- Chassis of an indoor robot: 88 kg, plus 150 kg payload. 400 a year.
- Datum: floor level, midway between the drive wheels; x points to the rear.
- Front casters: 70 x 60 plates, M6 on 54 x 44, at x -285, y ±163, tops 100 high. Up to 863 N each.
- Rear caster arms are welded on at height 100, against an upright at y 160 to 165.
- Battery, 430 x 170 x 94, slides in from the rear, as low as 25 mm of ground clearance allows.
- Wheel arms: 25 mm pivot bores at x -155, z 62, y 160. Their axles, 20 mm across at y 160, cross at x 0, z 85, and move 15 up and down. M8 spring bolts at x -55, y ±136 pull up to 490 N.
- A plate with its underside at 213 takes M6 at x 108 and 148, y ±176.
- End panels, M5: x -339, y ±62, z 130 and 155; x 352, y ±100, z 62 to 172.
- Skirts, 740 x 482 outside at their foot, surround the chassis. The front wing backs them from within, past their seams at x -101.
- Welded on: a 25 mm post over each caster, the front two on 12 mm spigots; pivot lugs at x -155, y ±109.6, on 24 x 10 tenons.
- Battery tray, M5: x -75 and 150, y ±100.
- On the front wing, M4: speaker, 54 x 54 about x -275, y 0, with sound holes; battery socket, x -220, y ±55; fuse, x -282, y -72 and -112; anti-static strap, x -305, y 0.

The seats lie at heights from 35 to 213 mm, and most can be reached by folding one sheet. I cut it by laser from 5 mm S355 and bend it with 7.5 mm inside radius. The pivot bores begin 2 mm from a bend, and the towers' M6 threads 0.5 mm. Cut in the flat, they would be pulled out of round, so they are bored, or drilled and tapped, after bending.

The floor's underside is 35 mm up; a spring bolt's 5.3 mm head leaves 29.7 mm of clearance. At x -195 a riser lifts the sheet to a wing at 100 mm for the front casters.

The side walls stop at 65 mm so the axles can cross. Under each axle a round dip of 13 mm radius, centred at z 70, leaves at least 1.5 mm round the axle at full drop. At the pivots the walls rise to 84 mm, which keeps 9.5 mm of steel over the bore.

Two towers, 64 mm long, run up to 213 mm and turn outward as flanges for the M6 threads. Even with the whole laden weight on one, the flange's overhang gives 2,335 N x 13.5 mm / 267 mm³ = 118 MPa. Narrow lugs at both ends take the panels, and the rear pair leaves 180 mm for the battery to pass.

The model, in build123d:

```python
"""Base plate. A low floor for the battery, a wing over the front casters, lugs for the end panels, and side walls with an ear for a pivot, a tower for the middle plate and a web over a caster arm.."""

import math
from build123d import *

THICK = 10
PLATE = 5
CLEAR = {3: 3.4, 4: 4.5, 5: 5.5, 6: 6.6, 8: 9}  # ISO 273, medium
SPIGOT_PLAY = 0.3  # of a spigot or tenon in a laser-cut hole
AFT = (1, 0, 0)


def four(x, y, at=(0, 0)):
    return [(at[0] + i * x, at[1] + k * y) for i in (-1, 1) for k in (-1, 1)]


def pair(x, y):
    return [(x, -y), (x, y)]


def round_each(centres, pattern):
    return [(x + u, y + v) for x, y in centres for u, v in pattern]


SKIRT_PLAN = (370, 241, 80, 4500, 1400)
FLOOR_Z = 35
WING_Z = 100
MIDDLE_Z = 213
WING_TOP = WING_Z + PLATE
RISER_X = 195
FLOOR_Y = 150
WING_X = 216
WING_INSET = 5
ARM_X, ARM_Y = 92, 206  # the wing's arms, which back the skirts at their seams
FRONT_LUG_X, LUG_Y, LUG_W, LUG_TOP, LUG_ZS = -339, 62, 24, 165, (130, 155)
LUG_NOTCH, LUG_RELIEF, BASE_BEND = 17, 6, 7.5
REAR_LUG_X, REAR_LUG_YS, REAR_LUG_TOP = 352, (90, 110), 182  # the battery passes between them
FLOOR_EDGE = [(180, FLOOR_Y), (215, REAR_LUG_YS[0]), (300, REAR_LUG_YS[0]), (330, REAR_LUG_YS[1]), (REAR_LUG_X - LUG_NOTCH, REAR_LUG_YS[1])]  # clear of the rear casters
FLOOR_WINDOWS = [(-70, 180, 130), (250, 120, 110)]  # x, length, width
WALL_Y, WALL_FRONT, WALL_TOP = 160, -178, 65  # inside of the side walls, which pass under the axles
WALL_EAR, WALL_DIP = (22, 35), (70, 13)  # round the pivot: height over it, and foot behind it; under the axle: height of its centre, and radius
WALL_WEB = (138, 120)  # top of the web from tower to rear post, at its root and tip
TOWER_XS, TOWER_GUSSET, TOWER_FLANGE_Y, TOWER_SCREWS = (96, 160), (55, 130), 183.5, four(20, 176, (128, 0))
POST_D = 25
POST_SPIGOT = (12, 4)
CASTERS = four(285, 163)
CASTER_HOLES = four(27, 22)
PIVOT_X = -155
PIVOT_Z = 62
PIVOT_END_PLAY = 0.4
PIVOT_HEAD_D, FORK_GAP = 25, 2  # the sleeve's head slides in the side wall, so the fork may be 2 wider than the journal, give or take 1
PIVOT_FLANGE = (30, 1.5)
PIVOT_LUG_R = 17
PIVOT_TENON = (24, 4)
CARRIER_W = 40
JOURNAL_L = CARRIER_W + 2 * PIVOT_FLANGE[1] + PIVOT_END_PLAY
CARRIER_Y, PIVOT_LUG_Y = WALL_Y - FORK_GAP - JOURNAL_L / 2, WALL_Y - FORK_GAP - JOURNAL_L - THICK / 2
SPRING_X = -55
STRAP_SCREW = (-305, 0)
HATCH_SCREW_ZS = (62, 122)
TRAY_SCREWS = pair(-75, 100) + pair(150, 100)
SOCKET_AT = (-220, 0)
SOCKET_HOLES = pair(0, 55)
FUSE_AT = (-282, -92)
FUSE_HOLES = pair(0, 20)
SPEAKER_AT, SPEAKER_HOLES, SPEAKER_PORTS = (-275, 0), four(27, 27), (16, 10)
PANEL_SCREW_ZS = (150, 172)


def plan_points(plan, inset=0):
    """Sizes of a plan drawn in by inset; where its corner meets the side and the end; the corner's centre."""
    a, b, r, side_r, end_r = (v - inset for v in plan)
    x = y = 0
    for _ in range(12):
        y = b - side_r + math.sqrt((side_r - r) ** 2 - x * x)
        x = a - end_r + math.sqrt((end_r - r) ** 2 - y * y)
    side = (x * side_r / (side_r - r), b - side_r + (y - b + side_r) * side_r / (side_r - r))
    end = (a - end_r + (x - a + end_r) * end_r / (end_r - r), y * end_r / (end_r - r))
    return a, b, r, side_r, end_r, side, end, (x, y)


def plan_face(plan, inset=0):
    a, b, r, side_r, end_r, (sx, sy), (ex, ey), _ = plan_points(plan, inset)
    with BuildSketch() as outline:
        with BuildLine():
            for k in (1, -1):
                RadiusArc((k * ex, -k * ey), (k * ex, k * ey), -end_r)
                RadiusArc((k * ex, k * ey), (k * sx, k * sy), -r)
                RadiusArc((k * sx, k * sy), (-k * sx, k * sy), -side_r)
                RadiusArc((-k * sx, k * sy), (-k * ex, k * ey), -r)
        make_face()
    return outline.sketch


def rounded_edges(points):
    """Lines through points, with an arc at each point that has a radius."""
    edges, last = [], Vector(points[0][:2])
    for before, here, after in zip(points, points[1:], points[2:]):
        corner, r = Vector(here[:2]), here[2] if len(here) > 2 else 0
        a, b = ((Vector(p[:2]) - corner).normalized() for p in (before, after))
        half = math.radians(a.get_angle(b)) / 2
        start, end = (corner + way * (r / math.tan(half)) for way in (a, b))
        edges.append(Edge.make_line(last, start))
        if r:
            edges.append(Edge.make_three_point_arc(start, corner + (a + b).normalized() * (r / math.sin(half) - r), end))
        last = end
    return [*edges, Edge.make_line(last, Vector(points[-1][:2]))]


def beside(points, by):
    """The same run of lines and arcs, moved to its left."""
    ways = [(Vector(q[:2]) - Vector(p[:2])).normalized() for p, q in zip(points, points[1:])]
    moved = []
    for p, a, b in zip(points, [ways[0], *ways], [*ways, ways[-1]]):
        middle = (a + b).normalized()
        q = Vector(p[:2]) + Vector(-middle.Y, middle.X) * (by / middle.dot(a))
        moved.append((q.X, q.Y, *[r - by * math.copysign(1, a.cross(b).Z) for r in p[2:]]))
    return moved


def wall(points, near, far):
    one, other = beside(points, near), beside(points, far)
    ends = [Edge.make_line(one[k][:2], other[k][:2]) for k in (0, -1)]
    face = Face(Wire([*rounded_edges(one), ends[1], *rounded_edges(other), ends[0]]))
    return face if face.normal_at().Z > 0 else -face


def bent(points, t, radius=None):
    """Section of bent sheet about its middle line. The inside radius is one thickness, unless given."""
    r = (radius or t) + t / 2
    return wall([points[0], *[(*p, r) for p in points[1:-1]], points[-1]], -t / 2, t / 2)


def circles(*groups):
    """Circles for holes: each group is a diameter and its centres."""
    with BuildSketch() as sketch:
        for d, centres in groups:
            with Locations(*centres):
                Circle(d / 2)
    return sketch.sketch


def span(x0, x1, y0, y1):
    return Face(Wire.make_polygon([(x0, y0), (x1, y0), (x1, y1), (x0, y1)]))


FAR = 500
FRONT_CASTERS, REAR_CASTERS = CASTERS[:2], CASTERS[2:]
SPEAKER_SCREWS, SOCKET_SCREWS, FUSE_SCREWS = round_each([SPEAKER_AT], SPEAKER_HOLES), round_each([SOCKET_AT], SOCKET_HOLES), round_each([FUSE_AT], FUSE_HOLES)
WING_TAPS, SPRINGS = [*SPEAKER_SCREWS, *SOCKET_SCREWS, *FUSE_SCREWS, STRAP_SCREW], pair(SPRING_X, CARRIER_Y)
LUG_HOLES = [(y, z) for y in (-LUG_Y, LUG_Y) for z in LUG_ZS]
HATCH_SCREWS, PANEL_SCREWS = ([(k * sum(REAR_LUG_YS) / 2, z) for k in (-1, 1) for z in heights] for heights in (HATCH_SCREW_ZS, PANEL_SCREW_ZS))


def ledge_face(end, inset, root, notch_x, notch_y):
    """A plate that fills one end of the skirt, with two arms that run on to the seams, and a notch for the lugs."""
    with BuildSketch() as ledge:
        add(plan_face(SKIRT_PLAN, inset))
        for x0, x1, y in ((-FAR, ARM_X, FAR), (0, root, ARM_Y), (notch_x, FAR, notch_y)):
            add(span(*sorted((end * x0, end * x1)), -y, y), mode=Mode.SUBTRACT)
    return ledge.sketch


floor, wing, flange, side = FLOOR_Z + PLATE / 2, WING_Z + PLATE / 2, MIDDLE_Z - PLATE / 2, WALL_Y + PLATE / 2
front, rear, (x0, x1), (y0, y1) = FRONT_LUG_X + PLATE / 2, REAR_LUG_X - PLATE / 2, TOWER_XS, REAR_LUG_YS
edge, post_x, (ear, heel) = [(WALL_FRONT, FLOOR_Y), *FLOOR_EDGE], REAR_CASTERS[0][0] - POST_D / 2, WALL_EAR
ports = [SPEAKER_AT, *[(SPEAKER_AT[0] + SPEAKER_PORTS[0] * math.cos(k * math.pi / 3), SPEAKER_PORTS[0] * math.sin(k * math.pi / 3)) for k in range(6)]]
with BuildPart() as base:
    with BuildSketch(Plane.XY.offset(FLOOR_Z)):
        Polygon(*[(x, -y) for x, y in edge], *reversed(edge), align=None)
        for x, length, width in FLOOR_WINDOWS:
            with Locations((x, 0)):
                RectangleRounded(length, width, 15, mode=Mode.SUBTRACT)
        with Locations(*pair(PIVOT_X, PIVOT_LUG_Y)):
            Rectangle(PIVOT_TENON[0] + SPIGOT_PLAY, THICK + SPIGOT_PLAY, mode=Mode.SUBTRACT)
    extrude(amount=PLATE)
    extrude(Plane.XZ * bent([(-WING_X, wing), (-RISER_X, wing), (-RISER_X, floor), (WALL_FRONT, floor)], PLATE, BASE_BEND), FLOOR_Y, both=True)
    extrude(Pos(0, 0, WING_Z) * ledge_face(-1, WING_INSET, WING_X, -FRONT_LUG_X - LUG_NOTCH, LUG_Y + LUG_W / 2 + LUG_RELIEF), PLATE)
    for k in (-1, 1):
        extrude(Plane.XZ.offset(k * LUG_Y) * bent([(front, LUG_TOP), (front, wing), (FRONT_LUG_X + LUG_NOTCH, wing)], PLATE, BASE_BEND), LUG_W / 2, both=True)
        extrude(Plane.XZ.offset(k * (y0 + y1) / 2) * bent([(rear, REAR_LUG_TOP), (rear, floor), (REAR_LUG_X - LUG_NOTCH, floor)], PLATE, BASE_BEND), (y1 - y0) / 2, both=True)
        extrude(Plane.YZ.offset(WALL_FRONT) * bent([(k * FLOOR_Y, floor), (k * side, floor), (k * side, WALL_TOP)], PLATE, BASE_BEND), x1 - WALL_FRONT, dir=AFT)
        extrude(Plane.YZ.offset(x0) * bent([(k * side, WALL_TOP), (k * side, flange), (k * TOWER_FLANGE_Y, flange)], PLATE, BASE_BEND), x1 - x0, dir=AFT)
        with BuildSketch(Plane.XZ.offset(k * side)):
            Polygon((TOWER_GUSSET[0], WALL_TOP), (x0, WALL_TOP), (x0, TOWER_GUSSET[1]), align=None)
            Polygon((WALL_FRONT, WALL_TOP), (PIVOT_X + heel, WALL_TOP), (PIVOT_X + PIVOT_LUG_R, PIVOT_Z + ear), (WALL_FRONT, PIVOT_Z + ear), align=None)
            Polygon((x1, WING_TOP), (post_x, WING_TOP), (post_x, WALL_WEB[1]), (x1, WALL_WEB[0]), align=None)
        extrude(amount=PLATE / 2, both=True)
    extrude(circles((CLEAR[6], round_each(FRONT_CASTERS, CASTER_HOLES)), (POST_SPIGOT[0] + SPIGOT_PLAY, FRONT_CASTERS), (CLEAR[8], SPRINGS),
                    (5, TRAY_SCREWS), (4, WING_TAPS), (SPEAKER_PORTS[1], ports)), WING_TOP, mode=Mode.SUBTRACT)
    extrude(Pos(0, 0, MIDDLE_Z) * circles((6, TOWER_SCREWS)), -PLATE, mode=Mode.SUBTRACT)
    extrude(Plane.XZ * circles((PIVOT_HEAD_D, [(PIVOT_X, PIVOT_Z)]), (2 * WALL_DIP[1], [(0, WALL_DIP[0])])), FAR, both=True, mode=Mode.SUBTRACT)
    extrude(Plane.YZ.offset(FRONT_LUG_X) * circles((5, LUG_HOLES)), PLATE, mode=Mode.SUBTRACT)
    extrude(Plane.YZ.offset(REAR_LUG_X) * circles((5, HATCH_SCREWS + PANEL_SCREWS)), -PLATE, mode=Mode.SUBTRACT)

result = base.part
```
